The last gear of a boat's crank drive turns the crankshaft at 300 rpm with 0.5 N m, and 1.0 N m for moments. All distances are forward from the front bearing's inner ring.

- Mating pinion: 12 teeth, module 0.5, profile shift +0.3, 50 HRC, from 2.7 to 10.2, with its axis 21 mm above. The reduction is 6.
- Crankshaft: 5 mm, ending at 15.5. It has a flat 0.5 mm deep and 5 mm long, centred at 12.5.
- The wheel must hold the bearing's inner ring endwise (8.5 mm outside) and touch nothing else of the bearing.
- The case floor is at 2.5, and the pocket round the crank's axis has a 25 mm radius.
- On the pinion's shaft a 14 mm hub begins at 10.2, and a 36.2 mm wheel at 16.5.
- A key reaches in from below only, square to the shaft.

Grease and damp; five a year.

Six times 12 teeth makes 72, and a shift of −0.3 keeps the 21 mm centres. The wheel is 36.7 mm across.

At the peak the tooth force is 1.0 / 0.018 = 56 N. On teeth 6 mm wide in module 0.5 that bends the root with about 56 / (6 × 0.5 × 0.43) = 43 MPa, and half that all the time. This is too much for a plastic wheel, so I use 420 stainless steel, turned, hobbed and hardened to 34 HRC. It resists the damp as well.

The teeth lie from 3.5 to 9.5, inside the pinion's width and 1 mm off the case floor. Behind them a nose 7.5 mm across reaches back to the bearing and bears on the inner ring only.

In front, a 14 mm hub ends level with the shaft at 15.5, 1 mm short of the next wheel. An M3 set screw through the hub sits on the flat, where the key can reach it. The bore is ground to 5.02 mm, a close slip on the shaft.

The part in build123d (millimetres):

```python
"""Output wheel. z = 0 is the rear face of the teeth, 3.5 mm forward of the bearing's inner ring, and z points back to the bearing."""

from math import acos, cos, degrees, pi, radians, sin, tan
from build123d import *

LOW = (Align.CENTER, Align.CENTER, Align.MIN)
HIGH = (Align.CENTER, Align.CENTER, Align.MAX)
SIDES = (1, -1)  # the two flanks of a tooth
LEAD_IN = 0.4
HUB_D, NOSE_D = 14, 7.5  # the nose touches the bearing's inner ring only
SHAFT_D = 5
CHAMBER_Y, BACK_Y = 19, 31
OUT_WHEEL = (0.5, 72, -0.3)
BACKLASH = 0.05
OUT_W = 6
OUT_HUB_L = 6
CASE_FLOOR = 8
FLOOR_Y = BACK_Y + CASE_FLOOR
BEARING_W = 5
LIP_T = 1.5
SLEEVE_L = 6
BEARING_Y = (CHAMBER_Y + LIP_T, CHAMBER_Y + LIP_T + BEARING_W + SLEEVE_L)
CIRCLIP_Y = BEARING_Y[1] + BEARING_W
OUT_Y = FLOOR_Y + 1
SHAFT_END_Y = OUT_Y + OUT_W + OUT_HUB_L
OUT_SET_Y = SHAFT_END_Y - OUT_HUB_L / 2


def polar(r, angle):
    return r * cos(radians(angle)), r * sin(radians(angle))


def gear_outline(module, teeth, shift):
    """Involute teeth of 20 degrees, the first on +x."""
    pressure, pitch = radians(20), module * teeth / 2
    base, tip, root = pitch * cos(pressure), pitch + module * (1 + shift), pitch - module * (1.25 - shift)

    def half_tooth(r):
        roll = acos(min(base / r, 1))
        return degrees((module * (pi / 2 + 2 * shift * tan(pressure)) - BACKLASH) / (2 * pitch) + tan(pressure) - pressure - tan(roll) + roll)

    foot = max(base, root)
    flank = (foot, (2 * foot + tip) / 3, tip)
    with BuildSketch() as outline:
        with BuildLine():
            for k in range(teeth):
                middle, following = 360 * k / teeth, 360 * (k + 1) / teeth
                for side in SIDES:
                    ThreePointArc(*[polar(r, middle + side * half_tooth(r)) for r in flank])
                    if root < foot:
                        Line(*[polar(r, middle + side * half_tooth(foot)) for r in (root, foot)])
                Line(*[polar(tip, middle + side * half_tooth(tip)) for side in SIDES])
                Line(polar(root, middle + half_tooth(foot)), polar(root, following - half_tooth(foot)))
        make_face()
    return outline.sketch


def rims(part, z, radius):
    """The circular edges of that radius at height z."""
    return part.edges().filter_by(GeomType.CIRCLE).filter_by(lambda e: abs(e.radius - radius) < 0.001 and abs(e.arc_center.Z - z) < 0.001)


HUB_BORE = SHAFT_D + 0.02

with BuildPart() as wheel:
    extrude(gear_outline(*OUT_WHEEL), -OUT_W)
    Cylinder(HUB_D / 2, OUT_W + OUT_HUB_L, align=HIGH)
    Cylinder(NOSE_D / 2, OUT_Y - CIRCLIP_Y, align=LOW)
    Hole(HUB_BORE / 2)
    chamfer(rims(wheel, OUT_Y - CIRCLIP_Y, HUB_BORE / 2), LEAD_IN)
    with Locations((0, 0, OUT_Y - OUT_SET_Y)):
        Cylinder(3 / 2, HUB_D / 2, rotation=(0, 90, 0), align=LOW, mode=Mode.SUBTRACT)  # M3 set screw

result = wheel.part
```
